We need a cross frame for a drone's body, just behind the wing. Measure from the top of the landing-leg plate, on the centre line.

- The plate is 5 mm thick and has a slot 20.2 mm wide for locating the frame. A hard landing pushes the frame up with 190 N.
- Two upright side panels, 3 mm thick, start 58 mm either side of centre. Their 20 mm high tabs are centred 82 mm up.
- A 3 mm floor starts 20 mm up and ends in a tab 20 mm wide.
- A hatch-latch block, 20 mm wide, is fixed to the rear face from 128 to 142 mm up.
- Cables pass within 48 mm of centre, from 40 to 105 mm up; between 48 and 96 mm up they reach 51 mm from centre.
- The shell is 142 mm wide outside and 1.45 mm thick; its crown is 149 mm up.

The air inside can be damp. Yearly need: 60.

The frame joins four flat neighbours at right angles, so it is a flat 3 mm plywood plate with slots, cut by laser and varnished but for its glue faces. Slots with 0.2 mm of play set the panels and floor square while the glue cures.

Its lower edge rests on the leg plate, and a 20 mm tab drops into the plate's slot. Landing load goes up the two sides. At the panel slots, about 14 x 3 mm is left on each side, so 190 N presses them with 2.3 MPa.

The middle does little, so a window 104 x 80 mm with 16 mm corners saves weight and passes the cables. It runs from 32 to 112 mm up. Below it a deep beam holds the floor's slot, and above it a plain band takes the latch block.

The part in CadQuery (millimetres):

```python
"""Rear bulkhead. x runs to port and y up; the leg plate's top is at y = 516, and z = 0 is the rear face."""

import math
import cadquery as cq

POD_WALL = 1.45
DRAFT = 1.5
SEAM = 0.09
POD = [(-545, 30, 543, 603, 2, 2), (-500, 45, 524, 630, 2.1, 2.4), (-450, 58, 514, 653, 2.2, 2.8), (-400, 66, 509, 668, 2.3, 3.2),
       (-320, 73, 506, 680, 2.4, 3.8), (-220, 75, 506, 685, 2.6, 4), (-100, 75, 506, 685, 2.9, 4), (0, 75, 506, 680, 3, 4),
       (150, 71, 506, 665, 3, 4), (220, 63, 512, 652, 2.7, 3.4), (300, 48, 527, 632, 2.4, 2.7), (380, 30, 548, 608, 2, 2)]
BELLY_Z = 511
PLY = 3
SLOT_PLAY = 0.2
REAR_Y = 150
WEB_X = 58
WEB_TAB_Z = 598
TAB = 20
LEG_PLATE_T = 5
RAIL_Z = BELLY_Z + LEG_PLATE_T
FLOOR_Z = 536
SIDES = (1, -1)  # port, starboard
sin, cos, tan = (lambda a, f=f: f(math.radians(a)) for f in (math.sin, math.cos, math.tan))


def row_at(rows, s):
    """The row at s, on curves that pass through the given rows and never overshoot them."""
    k = min(max(sum(r[0] <= s for r in rows) - 1, 0), len(rows) - 2)
    rate = lambda j, i: (rows[j + 1][i] - rows[j][i]) / (rows[j + 1][0] - rows[j][0])

    def slope(j, i):
        if j in (0, len(rows) - 1):
            return rate(min(j, len(rows) - 2), i)
        p, q = rate(j - 1, i), rate(j, i)
        return 2 * p * q / (p + q) if p * q > 0 else 0

    a, b = rows[k], rows[k + 1]
    h = b[0] - a[0]
    t = (s - a[0]) / h
    return [(1 + 2 * t) * (1 - t) ** 2 * a[i] + t * (1 - t) ** 2 * h * slope(k, i) + t * t * (3 - 2 * t) * b[i] + t * t * (t - 1) * h * slope(k + 1, i) for i in range(1, len(a))]


def inset(rows, y, wall):
    """The row at y, wall under the outside."""
    half, low, high, *full = row_at(rows, y)
    lean = [wall * math.hypot(1, b - a) for a, b in zip(row_at(rows, y - 0.5), row_at(rows, y + 0.5))]
    return half - lean[0], low + lean[1], high - lean[2], *(n + (n - 2) * wall / (0.6 * half) for n in full)


def evenly(points, count):
    run = [0]
    for a, b in zip(points, points[1:]):
        run.append(run[-1] + math.dist(a, b))
    spaced = [points[0]]
    i = 0
    for k in range(1, count):
        s = run[-1] * k / count
        while run[i + 1] <= s:
            i += 1
        t = (s - run[i]) / (run[i + 1] - run[i])
        spaced.append(tuple(a + (b - a) * t for a, b in zip(points[i], points[i + 1])))
    return [*spaced, points[-1]]


def arch(start, end, height, first, second, count=24):
    """Points (across, up) of a half section, with draft at both feet."""
    points = []
    for k in range(401):
        t = 180 * k / 400 - 90
        power = 2 / (second if t > 0 else first)
        up = (height - SEAM) * cos(t) ** power if 0 < k < 400 else 0
        points.append(((start + end) / 2 + math.copysign(abs(sin(t)) ** power, t) * ((end - start) / 2 - up * tan(DRAFT)), SEAM + up))
    return evenly(points, count)


def pod_outline(y, thickness, gap=0.08):
    """What a bulkhead at y may fill, as x and z."""
    half, low, high, above, below = inset(POD, y if y < 0 else y + thickness, POD_WALL + gap - SEAM)
    port = [(x - SEAM, z) for z, x in arch(low, high, half, below, above)]
    starboard = [(-x, z) for x, z in reversed(port)]
    steps = list(range(len(port)))
    return cq.Workplane("XY").spline(port, parameters=steps).spline(starboard, parameters=steps).close()


opening = (
    cq.Workplane("XY", origin=(0, 588, PLY / 2))
    .box(104, 80, PLY)
    .edges("|Z")
    .fillet(16)
)

result = (
    pod_outline(REAR_Y, PLY)
    .extrude(PLY)
    # flat foot on the leg plate, with a tab into it
    .moveTo(0, (490 + RAIL_Z) / 2)
    .rect(180, RAIL_Z - 490)
    .extrude(PLY, combine="cut")
    .moveTo(0, (BELLY_Z + 0.5 + RAIL_Z + 1) / 2)
    .rect(TAB, LEG_PLATE_T + 0.5)
    .extrude(PLY)
    .cut(opening)
    # web slots
    .pushPoints([(side * (WEB_X + PLY / 2), WEB_TAB_Z) for side in SIDES])
    .rect(PLY + SLOT_PLAY, TAB + SLOT_PLAY)
    .extrude(PLY, combine="cut")
    # floor slot
    .moveTo(0, FLOOR_Z + PLY / 2)
    .rect(TAB + SLOT_PLAY, PLY + SLOT_PLAY)
    .extrude(PLY, combine="cut")
)
```
